- Holds the outer ring of a motor bearing in its plate, in the wrist joints of a robot arm.
- Bearing: 26 mm outside; its outer ring is held against a lip at the far end of its bore in the plate, and stands 0.15 mm proud of the floor of the recess described next.
- Plate: a round recess about the bearing, 38.7 mm across and 1.15 mm deep, with three M3 threads on a 32.25 mm circle, 120° apart.
- The recess opens toward the motor's windings, so the part should not stand out of it.
- Shaft through the middle: 19.5 mm across, up to 3,030 rpm.
- Load: 64 N along the shaft, from the gear, in either direction. The bearing must not shift, because an encoder gap depends on it.
- Dry and enclosed; 15,000 a year.

64 N is little, but the bearing may not move at all, so the part has to press on it constantly. A flat ring of 1 mm galvanised steel does that. The bearing stands 0.15 mm proud, so tightening the three screws bends the ring slightly and leaves it sprung against the outer ring.

The bore is 23 mm. It laps 1.5 mm over the 26 mm bearing and clears the 19.5 mm shaft by 1.75 mm. The outside is 38.5 mm, which drops into the recess with 0.1 mm all round. Lying on the proud bearing, a 1 mm sheet ends level with the plate's underside.

The three holes are 3.2 mm. All edges lie in one plane, so at 15,000 a year one stroke of a compound die makes the whole piece. The zinc coat comes with the sheet.

The model, in FreeCAD:

```python
"""Light bearing retainer."""

import FreeCAD as App
import Part
from FreeCAD import Vector
from math import cos, radians, sin

RETAINER = 1
RETAINER_LAP = 1.5
RETAINER_RIM = 6.25
LIGHT = dict(bearing_r=13)


def polar(r, angle):
    return r * cos(radians(angle)), r * sin(radians(angle))


def circle_of(r, count, first=0):
    return [polar(r, first + 360 * k / count) for k in range(count)]


def drill(shape, points, d, start, end):
    """Holes square to a plane, between two heights above it."""
    return shape.cut([Part.makeCylinder(d / 2, end - start, Vector(x, y, start)) for x, y in points])


def retainer_screws(s):
    return circle_of(s["bearing_r"] + RETAINER_RIM / 2, 3, 30)


s = LIGHT

piece = Part.makeCylinder(s["bearing_r"] + RETAINER_RIM, RETAINER)
piece = piece.cut(Part.makeCylinder(s["bearing_r"] - RETAINER_LAP, RETAINER))
piece = drill(piece, retainer_screws(s), 3.2, 0, RETAINER)

result = piece
Part.show(result)
```
